The front flap of a mower's cutting head is swung up by hand to change blades, and must be held there by a quick-release pin. Please design the piece on the head's guard that receives the pin.

All sizes are from the pin's axis with the flap open. The guard's leg is a straight steel tube of 20 mm outside diameter. It runs square to the pin, and its axis passes 63 mm from it. The flap's cheek is 2 mm sheet, and its outer face lies 7 mm inboard of the tube's axis. The pin is 8 mm thick and holds 12 mm between head and locking balls.

Allow 300 N at the pin in the cheek's plane, for the flap's weight and a knock. The guard is welded, so expect a little scatter. One a machine, 300 a year, used outdoors.

The pin's grip decides the thickness. A 4 mm tab centred on the tube has its outer face 2 mm outboard of the tube's axis. From there to the cheek's inner face is 2 + 7 + 2 = 11 mm, which the 12 mm pin can lock behind.

The tab is a flat strip, laser-cut from S235 and welded square to the leg. It reaches 53 mm from the pin to the tube's surface and 14 mm beyond the pin, with 10 mm corners that won't catch a hand.

At 28 mm wide, 300 N on the 53 mm lever gives 16 N m on 523 mm³, or 30 MPa at the weld. The hole is 9 mm for the 8 mm pin, so it still goes in when the welded guard is slightly out. The tab is powder-coated with the guard.

The part in CadQuery (millimetres):

```python
"""Stay tab."""

from math import atan2, cos, degrees, hypot, radians, sin
import cadquery as cq

HINGE = (-149, 207)
NOSE_OPEN = 105
LOCK = (-222, 140)
LOCK_D = 8
STAY_TAB = (28, 4)
GUARD_TOP = (-197, 438)
GUARD_LEAN = 27
GUARD_TUBE = (20, 2)


def polar(r, angle, about=(0, 0)):
    return about[0] + r * cos(radians(angle)), about[1] + r * sin(radians(angle))


def turned(point, angle, about=(0, 0)):
    """A point of a frame that stands at "about", turned by "angle"."""
    return polar(hypot(*point), angle + degrees(atan2(point[1], point[0])), about)


STAY = turned((LOCK[0] - HINGE[0], LOCK[1] - HINGE[1]), -NOSE_OPEN, HINGE)  # where the lock's hole stands when the nose is open
STAY_REACH = turned((GUARD_TOP[0] - STAY[0], GUARD_TOP[1] - STAY[1]), -GUARD_LEAN)[0] - GUARD_TUBE[0] / 2

width, t = STAY_TAB
result = (
    cq.Workplane("XY")
    .box(STAY_REACH + width / 2, width, t, centered=(False, True, False))
    .translate((-width / 2, 0, 0))
    .edges("|Z and <X")
    .fillet(10)
    .faces(">Z")
    .workplane(origin=(0, 0, 0))
    .hole(LOCK_D + 1)
)
```
